Design the window that a small camera looks through, in the pod on the left of a robot's head. It should be dark enough to hide the camera.

Datum: robot centre; x forward, "out" to the left, then height. The pod's flank is a slanting cone about x −16: radius 88 about height 924 at 190 out, radius 55 about height 914 at 240 out, with a 2.5 mm wall. Above those centres the flank runs straight up. The opening in it, seen from the side and measured at 195 out, is a curved slit:

- outer edge: radius 73 about height 922, and straight up above that height
- inner edge: radius 60 about height 916, and straight up above that height
- ends: x −4 below, height 931 above

Its sides close in by 0.7 degrees outward, and its slanted edges are chamfered by 1.6 mm. The camera sits inside at x 2, height 906, and looks forward, 25 degrees down.

The window goes in from inside the pod and must lie flush outside. Guests will press on it. 2,000 robots a year, one each.

Guests push this piece inward, toward the side it came from, so the joint behind the wall has to hold it. I mould it in tinted polycarbonate, which is clear enough for the camera and tough under a thumb.

The front part follows the pod's cone and fills the slit with 0.2 mm of gap all round. It is 2.5 mm thick, like the wall, so it lies flush. Behind it a flange 1 mm thick spreads 2 mm past the slit, or 4 mm along the slit's inner edge, and gives the adhesive a face to hold on.

The sides carry the slit's 0.7 degree taper, so the window goes in without jamming, and the same taper releases it from the mould. The 0.2 mm gap is still there once the flange seats, so shims centre the window until the adhesive sets. Where they run out at a slant in the flank, a 1.6 mm chamfer replaces the feather edge and matches the pod's.

That chamfer trims the flange as well. Along the slit's inner edge a 2 mm spread would overlap the wall by 3.6 mm, measured down the slant, and the window's chamfer and the pod's take 1.6 mm each, so as little as 0.4 mm would be left to bond. That is too little under a thumb, so the flange spreads 4 mm past the slit along this edge: it overlaps the wall by at least 7.1 mm, which leaves 3.9 mm to bond.

The plastic enters through a small pad on the back, near the slit's upper end, so no gate mark shows outside, and the pad stays some 40 mm above the camera's line of sight.

The model, in CadQuery:

```python
"""Left pod window."""

import math
import cadquery as cq

THIN_WALL = 2.5  # smaller mouldings
DRAFT = 1
POD_X = -16
POD_BASE = (190, 88, 924, 1028)  # y, radius, height of the round's centre, height of the top edge at POD_X
POD_FACE = (240, 55, 914, 953)
POD_SLOPE = 15  # the top edge falls toward the front
WINDOW_GATE = (55, 203, 922)
POD_LAND = 1.6  # the window's slanted edges are cut back so far, and end 0.7 thick
POD_DRAW = (1.2, 1.85)  # how far its flanks and its top draw in for each mm of wall


def tan(angle):
    return math.tan(math.radians(angle))


def peg(d, length, at, way, draft=DRAFT):
    """A drafted boss or core pin: d at its tip, growing along way."""
    cone = cq.Solid.makeCone(d / 2, d / 2 + length * tan(draft), length, cq.Vector(*at), cq.Vector(*way))
    return cq.Workplane(obj=cone)


def pod_outline(y, radius, centre, top):
    corner = lambda way: (POD_X + way * radius, top - way * radius * tan(POD_SLOPE))
    left, right = (POD_X - radius, centre), (POD_X + radius, centre)
    return (
        cq.Workplane("XZ", origin=(0, y, 0))
        .moveTo(*left)
        .threePointArc((POD_X, centre - radius), right)
        .lineTo(*corner(1))
        .lineTo(*corner(-1))
        .close()
        .val()
    )


def pod_body(inset=0):
    """The left pod's outer form."""
    rows = [POD_BASE, POD_FACE]
    grown = [(y, r - POD_DRAW[0] * inset, centre, top - POD_DRAW[1] * inset) for y, r, centre, top in rows]
    body = cq.Workplane(obj=cq.Solid.makeLoft([pod_outline(*row) for row in grown], True))
    if inset > 0:
        front = cq.Workplane("XZ", origin=(POD_X, POD_FACE[0] - inset, POD_BASE[2])).rect(400, 400).extrude(-20)
        body = body.cut(front)
    return (
        body.edges()
        .filter(
            lambda edge: edge.Center().y > POD_BASE[0] + 1
            and (edge.Center().y > POD_FACE[0] - 4 or edge.Center().z > POD_BASE[2] + 5)
        )
        .fillet(5 - inset)
    )


def zone_outline(y, inner, outer, side, top):
    """A curved slit between two rounds, from side (measured from POD_X) up to top."""
    centre = POD_FACE[2]
    at = lambda r, lift, angle: (POD_X + r * math.cos(angle), centre + lift - r * math.sin(angle))
    near, far = math.acos(side / inner), math.acos(side / outer)
    return (
        cq.Workplane("XZ", origin=(0, y, 0))
        .moveTo(POD_X + inner, top)
        .lineTo(*at(inner, 2, 0))
        .threePointArc(at(inner, 2, near / 2), at(inner, 2, near))
        .lineTo(*at(outer, 8, far))
        .threePointArc(at(outer, 8, far / 2), at(outer, 8, 0))
        .lineTo(POD_X + outer, top)
        .close()
        .val()
    )


def pod_window_zone(grow=0):
    """A drafted prism across the pod, through the curved slit on its forward flank."""
    _, radius, centre, _ = POD_FACE
    inner, outer, top = radius + 5 - max(grow, 2 * grow), radius + 18 + grow, centre + 17 + grow  # the flange spreads twice as far along the inner edge, where chamfers trim its bond
    outlines = []
    for depth in (0, 50):
        draw = depth * tan(0.7)
        outlines.append(zone_outline(POD_BASE[0] + 5 + depth, inner + draw, outer - draw, 12 - grow + draw, top - draw))
    return cq.Workplane(obj=cq.Solid.makeLoft(outlines, True))


def feather_edges(part):
    """Where the window's sides run out at a slant in the pod's flank."""
    found = []
    for edge in part.Edges():
        middle = edge.positionAt(0.5)
        if edge.Length() < 5 or not POD_BASE[0] + 12 <= middle.y <= POD_FACE[0]:
            continue
        faces = [face for face in part.Faces() if any(edge.isSame(other) for other in face.Edges())]
        if len(faces) != 2:
            continue
        first, second = [face.normalAt(middle) for face in faces]
        if 140 < math.degrees(first.getAngle(second)) < 180:
            # outside corners only
            if not part.isInside(middle + (first - second).normalized() * 0.05):
                found.append(edge)
    return found


def pod_insert(zone, gate):
    """A lens that fills an opening of the pod, with a flange that is bonded behind the wall."""
    inside = pod_body(THIN_WALL)
    lens = pod_body().intersect(zone(-0.2)).cut(inside)
    flange = inside.intersect(zone(2)).cut(pod_body(THIN_WALL + 1))
    pad = peg(3, 12, gate, (0, 1, 0)).intersect(pod_body(THIN_WALL + 0.5))  # gate pad
    return lens.union(flange).union(pad)


def make_left_pod_window():
    lens = pod_insert(pod_window_zone, WINDOW_GATE)
    return lens.newObject(feather_edges(lens.val())).chamfer(POD_LAND)


result = make_left_pod_window()
```
